A sprung button slides across inside a plug's head and needs a stop at its outer end of travel. The same part closes the opening in the head's front, flush. Take the middle of that opening as datum, x to the right, in mm.

The opening is 7.9 wide, 7.5 high and 1.5 deep. Behind it a window, x = -3.85 to 2.9 and 5.7 high, leads to the slider, whose front is 2.8 behind the face. The slider has a recess 3 high and 1.4 deep; its stop edge rests at x = 0.25 and pushes right with about 5.5 N. The slider's end, 3 high, travels left through the middle, and its body comes as far as x = -1.15. Its spring, 3.3 in diameter, also lies across the middle, with its axis 8.4 behind the face. A hole through the back wall, x = -3.85 to -1.35 and 5.7 high, ends 12.6 behind. Fit by hand, with no glue or screws. 200,000 a year, V-0.

Since there is no glue, the cover snaps in. Two legs, 0.8 mm thick, reach through the head, and their 0.5 mm barbs spring out behind the back wall with 0.2 mm of play. Each leg bends in by 0.45 mm over about 11.3 mm, a strain of only 0.4%, which glass-filled nylon stands.

The legs straddle the slider's 3 mm high end with 0.5 mm to spare above and below, and the 3.3 mm spring with 0.35 mm. They are 2.2 mm wide and keep to the left edge, clear of the slider's body.

A peg 2.5 mm wide and 2.4 mm high enters the recess by 1.1 mm and takes the spring's push on its left side. The plate is 7.4 x 7 x 1.5 mm, which leaves a 0.25 mm seam and a flush face.

Injection moulding pulls sideways, across the legs, so the barbs need no slide.

CAD program (CadQuery, mm):

```python
"""Spring cover. Flush plate with two snap legs and the peg that stops the slider. Origin: the middle of its face."""

import cadquery as cq

DRAFT = 0.7
RECESS_FLOOR = 12.6
PLAY = 0.3
SLIDER_Y = 6.5
SLIDER_W = 7.4
HOOK_X, HOOK_H, HOOK_DEPTH, PEG_W = -5.6, 3, 1.4, 2.5
COVER_X = -5.85
COVER_W = 7.4
COVER_H = 7
COVER_T = 1.5
LEG_SPAN = 5.6
LEG_T = 0.8
LEG_W = 2.2
BARB_H = 0.5
BARB_L = 1.5
BARB_PLAY = 0.2

left, out, barb = -COVER_W / 2, LEG_SPAN / 2, RECESS_FLOOR + BARB_PLAY

plate = (
    cq.Workplane("YZ", origin=(left, 0, 0))
    .center(COVER_T / 2, 0)
    .rect(COVER_T, COVER_H)
    .extrude(COVER_W, taper=DRAFT)
)

# legs
leg = (
    cq.Workplane("YZ", origin=(left, 0, 0))
    .polyline([
        (1, out - LEG_T), (barb + BARB_L, out - LEG_T), (barb + BARB_L, out - 0.2), (barb + 0.3, out + BARB_H),
        (barb, out + BARB_H), (barb, out), (1, out),
    ])
    .close()
    .extrude(LEG_W)
)

# peg
peg_end = SLIDER_Y - SLIDER_W / 2 + HOOK_DEPTH - PLAY
peg = (
    cq.Workplane("XY", origin=(HOOK_X - COVER_X, 1, 0))
    .box(PEG_W, peg_end - 1, HOOK_H - 2 * PLAY, centered=(False, False, True))
)

result = plate.union(leg).union(leg.mirror("XY")).union(peg)
```
